The rod of a robot's balancing cylinder ends in an eye that hangs on a pin in a cast fork. One spacer on each side keeps the eye in the middle.

- Pin: 40 mm, fixed in the fork.
- Bearing in the eye: 40×80×28, spherical. Only its inner ring, 52 mm across at the face, may be touched; the outer ring must be free to tilt.
- Fork: as cast, not machined inside. Its cheeks stand 58.3 mm apart at the pin's centre and close in toward the fork's floor, to 56.5 mm at 25 mm from the centre. Castings vary.
- The spacers go in with the eye, before the pin.
- Two in each robot, so 6,000 a year.

Between the bearing's face and each cheek there is about 15 mm at the pin, but less toward the fork's floor. The spacer's outer edge therefore decides its length. At 50 mm across it meets the cheek where 14.25 mm is left, so I make it 14.1 mm long. A larger ring would have to be shorter still, and the eye's play, 0.15 mm to each side, would stay the same.

The 50 mm also stays inside the inner ring's 52 mm, so the outer ring can tilt freely. The bore is 40.2 mm, which lets the pin slide through when eye and spacers are already in the fork.

It is turned from C45 tube, with small chamfers. The length is the one size that answers to the casting, and facing a plain ring to suit is quick.

The part in CadQuery (millimetres):

```python
"""Eye spacer."""

import cadquery as cq

LEAD_IN = 0.5
B22208_BORE, B22208_WIDTH = 40, 28
CLEVIS = 58
SPACER_END = CLEVIS / 2 - 0.9  # faced to suit the cast clevis

result = (
    cq.Workplane("XY", origin=(0, 0, B22208_WIDTH / 2))
    .circle(50 / 2)
    .circle((B22208_BORE + 0.2) / 2)
    .extrude(SPACER_END - B22208_WIDTH / 2)
    .faces("|Z")
    .edges()
    .chamfer(LEAD_IN)
)
```
